This base carries a turbo pump's casing and motor, gathers its gas below 0.5 mbar, and passes 90 W of motor heat to 1.5 l/min of water with an inhibitor for aluminium; 40 a year. From the centre of its underside, the casing (bore 199, eight M6 on 230) seats 152 up, the stator stack (184 to 193 across) 156 up, and the motor housing (spigot 49.96 x 16, four M6 on 104) 34 up; below are a cap (rim 31.9, four M4 on 50), an M5 earth screw and four M16 x 1.5 legs on a 164 square; 120 out are the rear outlet (bore 40, four M5 on 66), 64 up, the left motor connector (four M4 on 38), 50 up, and in front a G1/4 purge plug, 44 up, and G1/8 water fittings, 14 up, 45 either side. A rotor seizure pulls each leg's 18 of full thread with 17 kN.

Motor heat has to reach the water through the same piece that holds the vacuum, so the base is one cup of 6061-T6, which conducts well and leaves no joint between water and vacuum. It is turned, its ports are milled and its waterways gun-drilled.

The floor is 34 thick. Two 8 bores run back through it under the motor housing's flange, and a 7 cross bore, plugged at its mouth, joins them. The water warms by 90/(0.025 x 4,190) = 0.9 K.

The cup's bore is 184. Its wall is thick enough for the legs and the casing screws to thread straight into it. At a leg, the base's thread fills seven eighths of each pitch at the major diameter, so 17 kN over 0.875 x π x 16 x 18 = 792 mm² is 21 MPa of shear.

A 198.9 spigot centres the casing, and a 3 deep groove squeezes its 4 cord by a quarter. Eight grooves, 6 wide and 9 deep, run round the outside. The port faces are cut to 120, below the grooves' floor at 126, so that every seal has an unbroken face.

The model, in build123d:

```python
"""Pump base."""

import math
from build123d import *

X, Y, Z = Vector(1, 0, 0), Vector(0, 1, 0), Vector(0, 0, 1)
UP = (Align.CENTER, Align.CENTER, Align.MIN)
BOTH = (-1, 1)
PUMP_EARTH = (0, 100, 0)
KF40 = (55, 41.2, 44, 40)
LEG_PITCH = 164
LEG_THREAD = (16, 1.5)
LEG_TAP = 24
BASE_R, BASE_H, RIB_ROOT, RIB_Z, RIB_PITCH, RIB_GAP, RIBS = 135, 152, 126, 28, 16, 6, 8
CASING_BORE_R = 99.5
CASING_CIRCLE = 230
STACK_Z = 156
RIM_R = 92
FLOOR_Z = 34
SPIGOT_Z = 18
HOUSING_CIRCLE = 104
SPOT_FACE = 120
OUTLET_Z = 64
OUTLET_CIRCLE = 66
SOCKET_Z = 50
CAP_CIRCLE = 50
PURGE_Z = 44
WATER_X = 45
WATER_Z = 14
WATER_CROSS_Y = 60
WATER_PLUG_X = 112
SOCKET_CIRCLE = 38
G8, G4 = 9.728, 13.157  # G1/8 and G1/4 to ISO 228
PITCHES = {3: 0.5, 4: 0.7, 5: 0.8, 6: 1, 8: 1.25, 10: 1.5, 12: 1.75, 16: 2, G8: 0.907, G4: 1.337}
SEALS = {"Bottom cap seal": (36, 2), "Casing seal": (204, 4), "Stack ring": (186, 4), "Stage seal": (193, 1.5), "Damping ring": (31.5, 1.5), "Outlet seal": (46, 3), "Inlet seal": (158, 5.3),
         "Adapter seal": (124, 3), "Main bonnet seal": (150, 4), "Main disc seal": (120, 5), "KF25 seal": (28, 5), "KF40 seal": (42, 5),
         "Poppet seal": (22, 2), "Valve bonnet seal": (40, 1.5), "Stem seal": (7.6, 2), "Piston seal": (30.5, 3), "Piston bore seal": (4.5, 1), "Motor connector seal": (20, 2)}
GROOVES = {1: (1.3, 0.8), 1.5: (2, 1.15), 2: (2.7, 1.5), 3: (4, 2.3), 4: (5.4, 3)}
DOVETAILS = {"Main disc seal": (4.4, 3.9), "Poppet seal": (1.7, 1.55)}  # mouth and depth, for the rings that lift off their seats


def at(point, z=Z, x=None):
    """A place whose z axis, and x axis if given, point the ways named."""
    return Location(Plane(origin=point, z_dir=z, x_dir=x))


def circle(diameter, count, z=0):
    """Points on a bolt circle, straddling the axes."""
    turns = [math.tau * (k + 0.5) / count for k in range(count)]
    return [(diameter / 2 * math.cos(a), diameter / 2 * math.sin(a), z) for a in turns]


def corners(wide, deep, z=0):
    return [(a * wide / 2, b * deep / 2, z) for a in BOTH for b in BOTH]


def rod(points, way, d, length, mode=Mode.ADD):
    with Locations(*[at(p, way) for p in points]):
        Cylinder(d / 2, length, align=UP, mode=mode)


def drill(points, way, d, depth):
    rod(points, way, d, depth, Mode.SUBTRACT)


def core(d, pitch=None):
    return round(d - (pitch or PITCHES[d]), 1)


def run_out(pitch):
    return math.ceil(2 * pitch)


def tap(points, way, d, depth, pitch=None):
    """Blind threads, whose core holes run two pitches deeper."""
    drill(points, way, d, depth)
    drill(points, way, core(d, pitch), depth + run_out(pitch or PITCHES[d]))


def turn(*outline, mode=Mode.ADD):
    """Revolves an outline of (radius, z) or (radius, z, fillet) about the z axis."""
    with BuildSketch(Plane.XZ) as section:
        with BuildLine():
            Polyline(*[point[:2] for point in outline], close=True)
        make_face()
        for r, z, radius in (point for point in outline if len(point) > 2):
            fillet(section.vertices().sort_by_distance((r, z, 0))[0], radius)
    revolve(section.sketch, Axis.Z, mode=mode)


def groove(r0, r1, z0, z1):
    turn((r0, z0), (r1, z0), (r1, z1), (r0, z1), mode=Mode.SUBTRACT)


def gland(seal):
    """Inside radius, width and depth of an O-ring's groove."""
    bore, cord = SEALS[seal]
    return bore / 2, *(DOVETAILS.get(seal) or GROOVES[cord])


def face_groove(seal, z, way):
    """The ring grips the inner wall, toward which the air presses it."""
    r, wide, deep = gland(seal)
    groove(r, r + wide, z, z + way * deep)


WATER_MOUTHS, WATER_CROSS = [(s * WATER_X, -SPOT_FACE, WATER_Z) for s in BOTH], [(WATER_PLUG_X, WATER_CROSS_Y, WATER_Z)]
BACKING_MOUTH, SOCKET_MOUTH, PURGE_MOUTH = [(0, SPOT_FACE, OUTLET_Z)], [(-SPOT_FACE, 0, SOCKET_Z)], [(0, -SPOT_FACE, PURGE_Z)]
SPOT_FACES = [(BACKING_MOUTH, Y, 82), (SOCKET_MOUTH, -X, 50), (PURGE_MOUTH, -Y, 44), (WATER_MOUTHS, -Y, 24), (WATER_CROSS, X, 16)]
BASE_THREADS = [(circle(CASING_CIRCLE, 8, BASE_H), -Z, 6, 16), (circle(HOUSING_CIRCLE, 4, FLOOR_Z), -Z, 6, 10), (circle(CAP_CIRCLE, 4), Z, 4, 10), (corners(LEG_PITCH, LEG_PITCH), Z, LEG_THREAD[0], LEG_TAP, LEG_THREAD[1]),
                ([(x, SPOT_FACE, OUTLET_Z + z) for x, z, _ in circle(OUTLET_CIRCLE, 4)], -Y, 5, 12), ([(-SPOT_FACE, y, SOCKET_Z + z) for y, z, _ in circle(SOCKET_CIRCLE, 4)], X, 4, 10),
                (PURGE_MOUTH, Y, G4, 13), (WATER_MOUTHS, Y, G8, 9), (WATER_CROSS, -X, G8, 9), ([PUMP_EARTH], Z, 5, 12)]
GASWAYS = [(BACKING_MOUTH, -Y, KF40[3], 36), (SOCKET_MOUTH, X, 14, 36), (PURGE_MOUTH, Y, 6, 32)]
WATERWAYS = [(WATER_MOUTHS, Y, 8, SPOT_FACE + WATER_CROSS_Y + 6), (WATER_CROSS, -X, 7, WATER_PLUG_X + WATER_X)]

ribs = [(r, RIB_Z + k * RIB_PITCH + dz) for k in range(RIBS) for r, dz in ((BASE_R, 0), (RIB_ROOT, 0), (RIB_ROOT, RIB_GAP), (BASE_R, RIB_GAP))]
spigot = CASING_BORE_R - 0.05
with BuildPart() as base:
    turn((16, 0.5), (16.5, 0), (BASE_R - 3, 0), (BASE_R, 3), *ribs, (BASE_R, BASE_H - 1), (BASE_R - 1, BASE_H), (spigot, BASE_H), (spigot, STACK_Z - 0.5), (spigot - 0.5, STACK_Z),
         (RIM_R, STACK_Z), (RIM_R, FLOOR_Z, 5), (25.5, FLOOR_Z), (25, FLOOR_Z - 1), (25, SPIGOT_Z - 1), (16, SPIGOT_Z - 1))
    face_groove("Casing seal", BASE_H, -1)
    for spot_face in SPOT_FACES:
        drill(*spot_face, BASE_R)
    for thread in BASE_THREADS:
        tap(*thread)
    for passage in GASWAYS + WATERWAYS:  # water runs in, across and out under the motor
        drill(*passage)

result = base.part
```
